- Front wall of the drum in which a welding gun's leads coil round a robot's forearm. It keeps the coil in, yet lets the leads out to the gun.
- Everything is centred on the forearm's axis.
- The drum ends in a ring, 252 mm inside and 286 outside, with six M4 threads on a 277 mm circle, the first at 30°.
- The forearm, 92 mm across, turns inside by up to a full turn each way and carries the leads round with it. Its wrist, in front of the drum, is 219 mm wide.
- The leads form a bundle up to 50 mm thick, which drags along the opening's edge.
- Nothing may stand out past the ring's outside.
- Dry, with weld spatter; 600 a year.

The leads rub on this edge with every roll of the forearm. Painted steel would lose its coating and scuff them, so the plate is acetal, which slides dry.

The opening is 204 mm across. Round the 92 mm forearm that leaves a gap of (204 − 92) / 2 = 56 mm, enough for a 50 mm bundle to travel round. It also leaves a lip 24 mm inside the ring's bore, which holds the coil back.

A flat disc does nearly all this, so it is laser cut from 5 mm sheet. But the laser leaves the opening's edges square, and they would chafe the leads that drag over them. So both edges have a 2 mm radius, which a router cuts after the laser. Six 4.5 mm holes match the ring's threads. The outside is 286 mm, flush with the ring. Six screws free a worn plate from the drum, but it is a closed ring, and its 204 mm opening does not pass over the 219 mm wrist. To change it, the leads must be drawn out and the forearm taken off.

The part in OpenSCAD (millimetres):

```openscad
// End plate.

$fn = 96;
ROUND_FN = 360;  // facets round the large diameters
EDGE_FN = 32;    // facets round the small edge radius
eps = 0.01;

CLEAR = 4.5;  // M4 screws

function polar(r, angle) = [r * cos(angle), r * sin(angle)];
function ring(d, count, first = 0) = [for (k = [0 : count - 1]) polar(d / 2, first + 360 * k / count)];

END_RING_THREADS = ring(277, 6, 30);
END_PLATE_D = 286;
OPENING_D = 204;
END_PLATE_THICK = 5;  // the leads slide round in its 56 wide gap
END_PLATE_EDGE = 2;  // radius on both edges of the opening, routed after the laser, so that they don't chafe the leads

// Half section of the plate, with the edges of the opening rounded
module section() {
    inner = OPENING_D / 2 + END_PLATE_EDGE;
    hull() {
        for (y = [END_PLATE_EDGE, END_PLATE_THICK - END_PLATE_EDGE])
            translate([inner, y])
                circle(END_PLATE_EDGE, $fn = EDGE_FN);
        translate([inner, 0])
            square([END_PLATE_D / 2 - inner, END_PLATE_THICK]);
    }
}

module end_plate() {
    difference() {
        rotate_extrude($fn = ROUND_FN)
            section();
        for (spot = END_RING_THREADS)
            translate([spot[0], spot[1], -eps])
                cylinder(d = CLEAR, h = END_PLATE_THICK + 2 * eps);
    }
}

end_plate();
```
